Please size the long middle piece of a drive shaft in a robot's forearm; we build 60 arms a year.

The shaft hangs between two splined stubs, 50 mm across. A sleeve 58 mm long fits each stub and will be welded to your piece; its outside will follow yours. The gap between the sleeves is 1,319 mm, and the whole shaft is 1,435 mm long, with no bearing between its ends.

It carries up to 64 N·m at up to 2,000 rpm and reverses often. A second shaft, 40 mm across, turns inside it at another speed and must never touch. The forearm's bore round it is 160 mm at its narrowest. Behind this shaft stands an 81:1 reducer, so a little twist does no harm.

Torque hardly matters here: what counts is whirling over 1,435 mm, and room for the shaft inside. A tube serves both.

I choose precision tube of S355, 60 mm outside with a 5 mm wall. Held at its ends, it whirls near 4,600 rpm, more than twice its top speed. The 50 mm bore leaves 5 mm all round the inner shaft.

At 64 N·m the shear stress is 64,000 / 21,960 = 3 MPa. The tube twists by 0.09°, which the reducer cuts to about 0.001° at the wrist. A thinner wall would carry the torque, but 5 mm gives the butt welds a sound section.

The piece is only sawn to 1,319 mm, with square ends. Drawn tube is round and straight enough to start from, and S355 welds without preheating at this thickness.

The model, in CadQuery:

```python
"""Roll tube."""

import cadquery as cq

TUBES = {"roll": (60, -145, 1290), "bend": (40, -100, 1240), "twist": (25, -55, 1190)}  # outside, from, to
TUBE_WALL = 5
COUPLING_LENGTH = 58

STUB_DS = {name: d - 2 * TUBE_WALL for name, (d, _, _) in TUBES.items()}


def drive_tube(name):
    d, start, end = TUBES[name]
    return (
        cq.Workplane("XY", origin=(0, 0, start + COUPLING_LENGTH))
        .circle(d / 2)
        .circle(STUB_DS[name] / 2)
        .extrude(end - start - 2 * COUPLING_LENGTH)
    )


def make_roll_tube():
    return drive_tube("roll")


result = make_roll_tube()
```
